A robot's hand may roll through one full turn and must then stop dead, or it will tear its leads. A simple pair of pins can't do that, as they would meet too early. Please design the piece that goes between them.

Take distances from the wrist's centre along the roll axis. A still pin, 3 mm in diameter, comes from behind and ends at 17.7 mm. A pin of the same size turns with the hand, comes from the front and ends at 18.3 mm. Both stand 15.3 mm from the axis, so they pass each other. Their tips have 0.3 mm chamfers. Between them the axis is a round nose of 17.5 mm diameter. There is free length from 15 to 21 mm and free radius up to 19 mm.

With both wrist motors at their limit, the hand hits the stop with 6.2 N m. Dry, no upkeep, 150 a year.

If a loose ring gives each pin half a turn, the two halves add up to one. The ring rides on the nose with a 17.8 mm bore. Its body has a radius of 13.4 mm and passes inside the pins, which begin at 13.8 mm. A tab out to 17 mm stands in their way.

The tab covers 169° and leaves a gap of 191°. A 3 mm pin takes up 11° at this radius, so each pin has 180° of free movement.

The ring is 5 mm thick in 6 mm of room, and each pin overlaps it by at least 1.7 mm wherever it floats. The stop force is 6.2 / 0.0153 = 405 N. The chamfer at the pin's tip leaves 1.4 mm of the overlap to bear. There the round pin meets the tab's flat edge along a line, where mild steel yields until a strip about 0.425 mm wide carries it: 405 / (1.4 x 0.425) = 680 MPa. That dent is only some 0.015 mm deep.

The shape is flat, so it is laser cut from plate, tumbled to take off the burrs and blackened.

The model, in CadQuery:

```python
"""Roll ring. z = 0 is its rear face, 15.5 mm in front of the wrist's centre when it floats midway. Rides loose between the still pin and the one that turns with the hand. Each pin has half a turn in its gap, so the hand stops after one whole turn."""

import math
import cadquery as cq

ROLL_RANGE = (-180, 180)
RING_T = 5
RING_R = (13.4, 17)
RING_PIN = (3, 10)
RING_PIN_R = 15.3
RING_PIN_WAY = 225
ROLL_HUB_NOSE = 17.5


def sin(a):
    return math.sin(math.radians(a))


def cos(a):
    return math.cos(math.radians(a))


def toward(at, length, way):
    return at[0] + length * cos(way), at[1] + length * sin(way)


gap = ROLL_RANGE[1] / 2 + math.degrees(math.asin(RING_PIN[0] / 2 / RING_PIN_R))
tab = [toward((0, 0), RING_R[1], RING_PIN_WAY + way) for way in (gap, 180, -gap)]
ring = (
    cq.Workplane("XY")
    .moveTo(*tab[0])
    .threePointArc(tab[1], tab[2])
    .lineTo(0, 0)
    .close()
    .extrude(RING_T)
    .union(cq.Workplane("XY").circle(RING_R[0]).extrude(RING_T))
    .cut(cq.Workplane("XY").circle((ROLL_HUB_NOSE + 0.3) / 2).extrude(RING_T))
)

result = ring
```
